- Last wheel of a gear motor; it passes the full output torque to the shaft, 6 N m at a stall, and turns at up to 7.5 rpm, both ways.
- Driving pinion: hardened steel, 14 teeth, module 0.75, 20°, shift +0.25, at 25.31 mm centres. Reduction about 3.8.
- Shaft: a hardened, knurled seat, 9.04 mm over its ground crests, ending at a 12 mm shoulder. From the shoulder's face the seat is full for 3.5 mm, then tapers over 1 mm. A loose 12 mm ring bears on the gear's other side.
- The pinion's teeth reach from 0.3 mm behind the shoulder's face to 5.2 mm in front of it.
- Room: 42 mm diameter, set by a neighbouring wheel.
- 50,000 a year, in grease.

The centres and the reduction give 53 teeth with no shift, 41.25 mm over the tips, inside the 42 mm room.

At 6 N m the teeth carry 6 / 0.0199 = 302 N. With the gear 4.5 mm wide and a form factor of 0.4, the root stress is 302 / (4.5 × 0.75 × 0.4) = 224 MPa. That needs steel, hardened after sintering. The width also matches the shaft's seat and stays within the pinion's face.

Powder pressing forms all 53 teeth in one stroke, which pays at this volume. It asks for a plain shape, so the gear is a flat plate without hub or web. The chamfers at the bore begin with a 0.15 mm flat, so the punches have no knife edges.

The bore is 9 mm, 0.04 under the knurl. The grip is estimated to hold at least 8 N m, which is to be tested. The gear stops on the shoulder, which sets it square.

The model, in FreeCAD:

```python
"""Output gear."""

import FreeCAD as App
import Part
from FreeCAD import Vector
from math import acos, cos, degrees, pi, radians, sin, tan

PRESSURE_ANGLE = 20
THINNING = 0.08  # backlash taken off each tooth, in modules
OUTPUT_GEAR = (0.75, 53, 0, 4.5)  # module, teeth, shift, width
GEAR_SEAT = 9  # bore of the output gear
SMALL_LEAD = 0.2
PUNCH_LAND = 0.15  # flat at the foot of a sintered chamfer


def towards(length, angle):
    return Vector(length * cos(radians(angle)), length * sin(radians(angle)), 0)


def tip_radius(module, teeth, shift):
    return module * (teeth / 2 + 1 + shift)


def root_radius(module, teeth, shift):
    return module * (teeth / 2 - 1.25 + shift)


def spline(points):
    curve = Part.BSplineCurve()
    curve.interpolate(points)
    return curve.toShape()


def toothed(module, teeth, shift):
    """The outline of an involute spur gear with round roots, one tooth on +X."""
    alpha, step = radians(PRESSURE_ANGLE), 360 / teeth
    base = module * teeth / 2 * cos(alpha)
    tip, root = tip_radius(module, teeth, shift), root_radius(module, teeth, shift)
    start = max(base, root + 0.25 * module)

    def half_tooth(r):
        rolled = acos(base / r)
        return degrees((pi / 2 + 2 * shift * tan(alpha) - THINNING) / teeth + tan(alpha) - alpha - tan(rolled) + rolled)

    radii = [start + (tip - start) * (k / 4) ** 1.5 for k in range(5)]
    rising, falling = ([towards(r, side * half_tooth(r)) for r in radii] for side in (-1, 1))
    tooth = [
        spline(rising),
        Part.Arc(rising[-1], Vector(tip, 0, 0), falling[-1]).toShape(),
        spline(falling[::-1]),
        Part.Arc(falling[0], towards(root, step / 2), towards(start, step - half_tooth(start))).toShape(),
    ]
    outline = [edge.rotated(Vector(0, 0, 0), Vector(0, 0, 1), k * step) for k in range(teeth) for edge in tooth]
    return Part.Face(Part.Wire(outline))


module, teeth, shift, width = OUTPUT_GEAR
bore = GEAR_SEAT

part = toothed(module, teeth, shift).extrude(Vector(0, 0, width))
part = part.cut(Part.makeCylinder(bore / 2, width + 2, Vector(0, 0, -1)))
for z, way in ((width, 1), (0, -1)):
    foot = Vector(0, 0, z - way * SMALL_LEAD)
    part = part.cut(Part.makeCone(bore / 2 + PUNCH_LAND, bore / 2 + PUNCH_LAND + SMALL_LEAD, SMALL_LEAD, foot, Vector(0, 0, way)))

result = part
Part.show(result)
```
